A drone's nose camera hangs between two hollow cheeks that are open on top, level with its tilt axis; this part closes them and keeps the camera in. Origin on the axis, midway between the cheeks: x right, y forward, z up. The cheeks span x = 19 to 27.3 on each side, with a 6.5 mm radius about the axis, and run back into arms that meet a tray behind y = -22. Over the tray, the body's flat chin is at z = 1.2. Screws pass up into the chin at (±14.1, -23), and the cheeks have 1.1 mm pilot holes at (±23, -7). The journals are 7.0 mm across. An O-ring of 1.5 mm cord on a 4.1 mm hub, at x = -23.2 to -21, needs its upper half gripped in a 6.6 mm bore. With the camera straight down, a lug at x = 20.5 to 23 lies just below z = 0, between y = -3.8 and -2.1, and must be stopped from rising. Cables go up through the chin near (0, -28). 100,000 a year.

The gap under the chin is 1.2 mm, so the rear of the part is a flat plate of just that thickness. It is trapped when the tray is screwed to the body, and the two chin screws pass through it. A 22 x 11 mm window lets the cables up.

In front, two hollow half cheeks with 1.1 mm walls complete the round shape. Each has a half bore of 7.2 mm for its journal, open at the joint, so the ABS moulding comes straight out of a two-part mould. Behind them the hollow runs on through the arms, under a roof of about 1.1 mm, and ends at y = -16.8, where they are only 1.4 mm deep. Solid from there to y = -10.8, the arms would grow to 5.2 mm deep, nearly five times the wall: they would sink or hold voids, and slow every shot.

The left cheek has a rib with the other half of the 6.6 mm ring seat. The right one has a rib just above the joint, behind the axis, where the lug lands at straight down.

One screw in each cheek holds the joint shut near the bearings, since the ring pushes the halves apart. Its head sits in a 3.1 mm well, 1.1 mm above the joint, in a web that runs from wall to wall. The gate is at the hidden rear edge.

CAD program (build123d, mm):

```python
"""Cheek cap, in the drone's own frame: the tilt axis is at y = 72.8, z = 18.5. The carrier is the tray with its arms and cheeks."""

import functools
import math
from build123d import *

WALL = 1.1
DRAFT = math.tan(math.radians(1))
PLAY = 0.1
CLEAR = 1.6
COUNTERBORE = 3.1
CHIN = 31.0
CHIN_Z = 19.7
CARRIER_FRONT = 51.0
TILT_Y, TILT_Z, CHEEK_R, CHEEK_X = 72.8, 18.5, 6.5, (19.0, 27.3)
FORK_ROWS = [(47.5, 9.5, 17.2, 13.4, 0.9), (51.5, 11.6, 18.2, 13.2, 0.9), (56, 15.2, 21.2, 11.0, 1.4), (62, 18.4, 25.8, 7.8, 5.2),
             (66, *CHEEK_X, CHEEK_R, CHEEK_R), (TILT_Y, *CHEEK_X, CHEEK_R, CHEEK_R)]
CARRIER_SCREW = (14.1, 49.8)
JOURNAL_D = 7.0
CLUTCH_X = (-23.2, -21.0)
CLUTCH_SEAT = 6.6
STOP_X, STOP_R, STOP_T = (21.2, 23.0), (2.1, 3.8), 1.7      # the lug on the right journal that ends the tilt
CHEEK_SCREW, CHEEK_SEAT = (23.0, 65.8), 1.1


def both_sides(half):
    """The whole of an outline whose right half is listed from the tail to the nose."""
    return [*half, *((-x, y, r) for x, y, r in reversed(half))]


def chain(turns):
    """A closed wire from turns (start, middle, end), joined by straight lines."""
    edges = []
    for (start, middle, end), following in zip(turns, turns[1:] + turns[:1]):
        if middle is not None:
            edges.append(Edge.make_three_point_arc(start, middle, end))
        edges.append(Edge.make_line(end, following[0]))
    return Wire(edges)


def corners(points, inset=0.0):
    """A polygon of corners (x, y, radius), with its sides moved in by inset."""
    spots = [Vector(p[0], p[1]) for p in points]
    hand = math.copysign(1, sum(a.cross(b).Z for a, b in zip(spots, spots[1:] + spots[:1])))
    turns = []
    for k, here in enumerate(spots):
        a, b = (here - spots[k - 1]).normalized(), (spots[(k + 1) % len(spots)] - here).normalized()
        tip = here + Vector(-a.Y - b.Y, a.X + b.X) * (hand * inset / (1 + a.dot(b)))
        if len(points[k]) < 3 or not points[k][2]:
            turns.append((tip, None, tip))
            continue
        angle = math.atan2(a.cross(b).Z, a.dot(b)) * hand
        radius = max(points[k][2] - math.copysign(1, angle) * inset, 0.3)
        back = radius * math.tan(abs(angle) / 2)
        turns.append((tip - a * back, tip + (b - a).normalized() * (radius / math.cos(angle / 2) - radius), tip + b * back))
    return chain(turns)


def stack(points, levels, outline=corners, plane=Plane.XY, ruled=True):
    """A loft of one outline through levels (height, inset)."""
    return Solid.make_loft([outline(points, inset).moved(Location(plane.offset(z))) for z, inset in levels], ruled)


def drafted(points, root, tip, inset=0.0, draft=DRAFT, **how):
    """An outline drawn from root to tip, narrowing by the draft."""
    return stack(points, [(root, inset), (tip, inset + draft * abs(tip - root))], **how)


def oblong(x0, x1, y0, y1, r=0.0):
    return [(x0, y0, r), (x1, y0, r), (x1, y1, r), (x0, y1, r)]


def pad(x0, x1, y0, y1, root, tip, r=0.0, draft=0.6 * DRAFT, **how):
    """A drafted rib or pocket, of the given size at its root."""
    return drafted(oblong(x0, x1, y0, y1, r), root, tip, draft=draft, **how)


def pin(x, y, root, tip, d, draft=0.6 * DRAFT, plane=Plane.XY):
    """A drafted boss or core pin, d across at its tip."""
    way = Plane(plane.from_local_coords((x, y, root)), x_dir=plane.x_dir, z_dir=plane.z_dir * math.copysign(1, tip - root))
    length = abs(tip - root)
    return Solid.make_cone(d / 2 + draft * length, d / 2, length, way) if draft else Solid.make_cylinder(d / 2, length, way)


def pair(*shapes):
    """Shapes of the right side, and their twins on the left."""
    return [*shapes, *(s.mirror(Plane.YZ) for s in shapes)]


def united(first, *others):
    return first.fuse(*others).solid()


def trimmed(shape, *limits):
    """What lies inside all the limits."""
    for limit in limits:
        shape = Compound(shape.intersect(limit).solids())
    return shape


def fork_section(row, way, wall=0.0, slant=1.0):
    """Half the fork's section: way is -1 for the carrier, 1 for its cap."""
    y, x0, x1, depth, height = row
    tall = (height if way > 0 else depth) - wall * (1 + (slant - 1) / 2)
    x0, x1, bevel = x0 + wall * slant, x1 - wall * slant, min(2.2 - wall * 0.7, 0.45 * tall)
    lean = 0.03 * tall
    points = [(x0, 0), (x0 + lean, tall), (x1 - lean - bevel, tall), (x1 - lean, tall - bevel), (x1, 0)]
    return Wire.make_polygon([(x, y, TILT_Z + way * z) for x, z in points])


@functools.cache
def fork(way, wall=0.0):
    """The right arm of the fork with its round cheek."""
    rows = FORK_ROWS[2:] if wall and way > 0 else FORK_ROWS      # further back the cap is too thin to hollow
    sections = [fork_section(row, way, wall, 1.25 if row[0] < 66 else 1) for row in rows]
    cheek = Solid.revolve(Face(sections[-1]), 90, Axis((0, TILT_Y, TILT_Z), (-way, 0, 0)))
    return united(Solid.make_loft(sections, True), cheek)


def journal_bores():
    return pair(pin(TILT_Y, TILT_Z, CHEEK_X[0] - 0.5, CHEEK_X[0] + 2.0, JOURNAL_D + 0.2, 0, Plane.YZ))


def clutch_seat(way):
    """The rib in the left cheek whose half bore grips the clutch's O-ring."""
    rib = pad(CLUTCH_X[0] + PLAY, CLUTCH_X[1] - PLAY, CHEEK_SCREW[1], TILT_Y + 7, TILT_Z + way * 7, TILT_Z)
    return trimmed(rib.cut(pin(TILT_Y, TILT_Z, CLUTCH_X[0] - 1, CLUTCH_X[1] + 1, CLUTCH_SEAT, 0, Plane.YZ)).solid(), fork(way, WALL / 2).mirror(Plane.YZ))


def tilt_stop(way):
    """The rib in the right cheek that the camera's lug meets, level in the carrier and looking down in the cap."""
    ends = (CHEEK_SCREW[1], TILT_Y - STOP_R[0] + 0.5) if way > 0 else (TILT_Y + STOP_T + 0.03, TILT_Y + 7)
    return trimmed(drafted(oblong(*STOP_X, *ends), TILT_Z + 0.03 * way, TILT_Z + way * 7, draft=-0.52 * DRAFT), fork(way, WALL / 2))


def cheek_boss(way, length):
    """A web from wall to wall of the right cheek."""
    y = CHEEK_SCREW[1]
    return trimmed(drafted(oblong(15, 30, y - length / 2, y + length / 2), TILT_Z, TILT_Z + way * 7, draft=-0.52 * DRAFT), fork(way, WALL / 2)).solid()


edge = [(17.3, CHIN + 3, 1), (17.3, 47.6, 0), *((x1 - 0.1, y, 0) for y, x0, x1, *_ in FORK_ROWS[1:3]), (FORK_ROWS[2][1] + 0.1, FORK_ROWS[2][0], 0), (FORK_ROWS[1][1], CARRIER_FRONT + 0.3, 0)]
with BuildPart() as cap:
    add(drafted(both_sides(edge), TILT_Z, CHIN_Z))
    add(pair(fork(1)))
    add(pair(fork(1, WALL)), mode=Mode.SUBTRACT)
    add([clutch_seat(1), tilt_stop(1), *pair(cheek_boss(1, COUNTERBORE + 2.2))])
    add(pair(pin(*CHEEK_SCREW, TILT_Z + 8, TILT_Z + CHEEK_SEAT, COUNTERBORE)), mode=Mode.SUBTRACT)
    with BuildSketch(Plane.XY.offset(TILT_Z)):
        with Locations((0, 41.5)):
            RectangleRounded(22, 11, 2)
        with Locations(*[(s * x, y) for x, y in (CARRIER_SCREW, CHEEK_SCREW) for s in (1, -1)]):
            Circle(CLEAR / 2)
    extrude(amount=2, mode=Mode.SUBTRACT)
    add(journal_bores(), mode=Mode.SUBTRACT)

result = cap.part
```
